A vacuum gauge opens through the floor of a coating chamber. It needs a cover that keeps coating and splinters out but lets it read the true pressure.

- Seat: a round nut on the chamber floor, 36.8 mm across and 10 mm high. The gauge's tube ends 11 mm above the floor, with an 18 mm bore.
- Sources, in mm from the gauge's axis, y toward the back: (-68,154), (32,181) and (72,103). The first two sputter in argon, the third evaporates in high vacuum. Coating flies from them in straight lines until it meets gas.
- Mesh: a rolled strip 0.4 mm thick and 22 mm high springs out against the cover's inside. It must stay put and clear the tube's end.
- Room: the chamber wall is 34 mm from the axis, toward the front.
- The cover is lifted off by hand, without tools, and scoured clean.
- High vacuum, with argon and oxygen plasma.
- Thirty a year.

All three sources lie behind the gauge, so a closed cup with one window toward the front shades it from all that flies straight. Gas still gets round to the opening, while that coating hits the back. Sputtered atoms fly only a centimetre or two between hits in argon at the usual 0.5 Pa, so a little of their coating gets round too. The mesh catches about half of that, and the rest slowly coats the gauge, which needs cleaning in time.

The cup is bored from 6061 bar, its window is milled, and it is polished so that deposits scour off. It measures 40 mm across and 38 mm high, with a 37 mm bore that slips over the 36.8 mm nut. It simply rests there and lifts off. Nothing keys it to the round nut, so whoever puts it back turns the window to the front by eye; up to 20° out either way, its back still hides all three sources.

The window is 26 mm wide and 17 mm high, about 437 mm². The mesh, of 0.2 mm wire with 0.4 mm openings, leaves 44 % of that free, about 194 mm². The gauge's tube has 254 mm², so the mesh is the narrowest place, but a gauge draws almost no gas and still reads the true pressure.

Inside, a recess 0.4 mm deep runs from 12 to 34.5 mm above the floor. The rolled mesh springs into it and can't slide out, and its lower edge stays 1 mm above the tube's end.

CAD program (OpenSCAD, mm):

```openscad
// Gauge cup. Slips over the gauge's nut, and shades the gauge from the sources.

$fn = 96;
eps = 0.01;

CUP_WINDOW = [26, 16, 33, 2.5];  // width, sill, top, corner radius
HOOD_ROOF = 3;
MESH_T = 0.4;
CUP_D = 40;
CUP_H = 38;
CUP_BORE = 37;
GAUGE_NUT_H = 10;

CUP_MESH = [CUP_BORE, GAUGE_NUT_H + 2, CUP_H - HOOD_ROOF - 0.5];  // bore, low, high


// Revolves a profile of [diameter, z] about z.
module turned(profile) {
    rotate_extrude()
        polygon([for (p = profile) [p[0] / 2, p[1]]]);
}

module hood_window(width, sill, top, corner) {
    offset(r = corner)
        offset(delta = -corner)
            translate([-width / 2, sill])
                square([width, top - sill]);
}

// A groove in the bore, for the mesh.
module mesh_band(bore, low, high) {
    turned([
        [bore - 2 * eps, low],
        [bore + 2 * MESH_T, low],
        [bore + 2 * MESH_T, high],
        [bore - 2 * eps, high]
    ]);
}

module cup() {
    difference() {
        turned([
            [CUP_BORE, 0],
            [CUP_D, 0],
            [CUP_D, CUP_H - 0.5],
            [CUP_D - 1, CUP_H],
            [0, CUP_H],
            [0, CUP_H - HOOD_ROOF],
            [CUP_BORE, CUP_H - HOOD_ROOF]
        ]);
        mesh_band(CUP_MESH[0], CUP_MESH[1], CUP_MESH[2]);
        rotate([90, 0, 0])
            linear_extrude(CUP_D)
                hood_window(CUP_WINDOW[0], CUP_WINDOW[1], CUP_WINDOW[2], CUP_WINDOW[3]);
    }
}

cup();
```
